A robot's open head has a sloping tray of electronics, and each side needs a cheek that closes it and ties the structure behind. Make 20 a year, ten for each side.

Positions are (v, n) in mm from the nod axis: v up the tray, n out of its front.

- Tray flange: flat over v 0 to 116 and n 8.5 to 22.5; M3 through screws at (20, 14) and (96, 14).
- Two 7 mm cross rods, ends tapped M3, at (110, -110) and (158, -80).
- Cable bar across the head, end tapped M3 at (71.5, -6) and (80.5, -6).
- Right side only: a 108 × 62 circuit board inside, on 10 mm M3 standoffs at v 36 and 136, n -75 and -21.
- Load: board, rods and cables, under 0.5 kg, nodding at up to 60°/s.
- Indoors. The electronics are cooled by still air, and a 12 mm test finger must not get through.

All the mating faces lie in one plane, so a flat 1.5 mm sheet of 5052-H32 does the job without a bend. It is laser cut, outline and holes in one run. Being flat, the same piece serves left and right; on the left the four board holes stay empty.

The outline runs round the ten screw points and measures about 169 × 143 mm. Corners behind the tray are rounded to 12 mm. Before perforation the sheet weighs 73 g (18,100 mm² × 1.5 mm).

For air, 6 mm holes stand in a staggered grid at 9 mm pitch. That opens 40% of the field, leaves 3 mm webs, and stops the 12 mm finger. The grid keeps at least 3 mm of metal along the straight edges. No hole centre comes within 8 mm of a screw, so every M3 head and standoff bears on solid sheet. The screw holes are 3.4 mm, which gives the rods and the bar some play in assembly.

The part in CadQuery (millimetres):

```python
"""Head guard. x up the tray, y out of it."""

import math
import cadquery as cq

CLEAR = {2.5: 2.9, 3: 3.4, 4: 4.5, 5: 5.5, 6: 6.6, 8: 8.4}
BOARD_INSET = 4
CONTROL_BOARD = (62, 108)
TRAY_T = 1.5
GUARD = [(0, 22), (0, -20), (14, -64), (40, -88), (108, -121), (148, -120), (170, -79), (140, -8), (116, 22)]
MESH_D, MESH_PITCH, GUARD_RODS, GUARD_SCREWS = 6, 9, [(110, -110), (158, -80)], [(20, 14), (96, 14)]
CONTROL_AT = (86, -48)  # inside the right guard
HARNESS_AT = (76, -6)
HARNESS_SCREWS = (-4.5, 4.5)


def corners(size, at=(0, 0)):
    """A board's four screw holes."""
    return [(at[0] + i * (size[0] / 2 - BOARD_INSET), at[1] + k * (size[1] / 2 - BOARD_INSET)) for i in (-1, 1) for k in (-1, 1)]


def harness_screws():
    return [(HARNESS_AT[0] + v, HARNESS_AT[1]) for v in HARNESS_SCREWS]


def guard_screws():
    return GUARD_RODS + GUARD_SCREWS + harness_screws() + corners(CONTROL_BOARD[::-1], CONTROL_AT)


def mesh_holes():
    """The perforation of a guard: a staggered grid that keeps clear of its rim and of the screws."""
    rim = [(cq.Vector(a), (cq.Vector(b) - cq.Vector(a)).normalized()) for a, b in zip(GUARD, GUARD[1:] + GUARD[:1])]
    grid = [((i + k % 2 / 2) * MESH_PITCH, k * MESH_PITCH * math.sin(math.pi / 3)) for i in range(-2, 20) for k in range(-16, 3)]
    return [p for p in grid if all(way.cross(cq.Vector(p) - a).z > MESH_D for a, way in rim) and all(math.dist(p, at) > 8 for at in guard_screws())]


guard = (
    cq.Workplane("XY")
    .polyline(GUARD)
    .close()
    .extrude(TRAY_T)
    .edges("|Z")
    .filter(lambda e: e.Center().y < 0)
    .fillet(12)
    .faces(">Z")
    .workplane(origin=(0, 0, 0))
    .pushPoints(mesh_holes())
    .hole(MESH_D)
    .faces(">Z")
    .workplane(origin=(0, 0, 0))
    .pushPoints(guard_screws())
    .hole(CLEAR[3])
)

result = guard
```
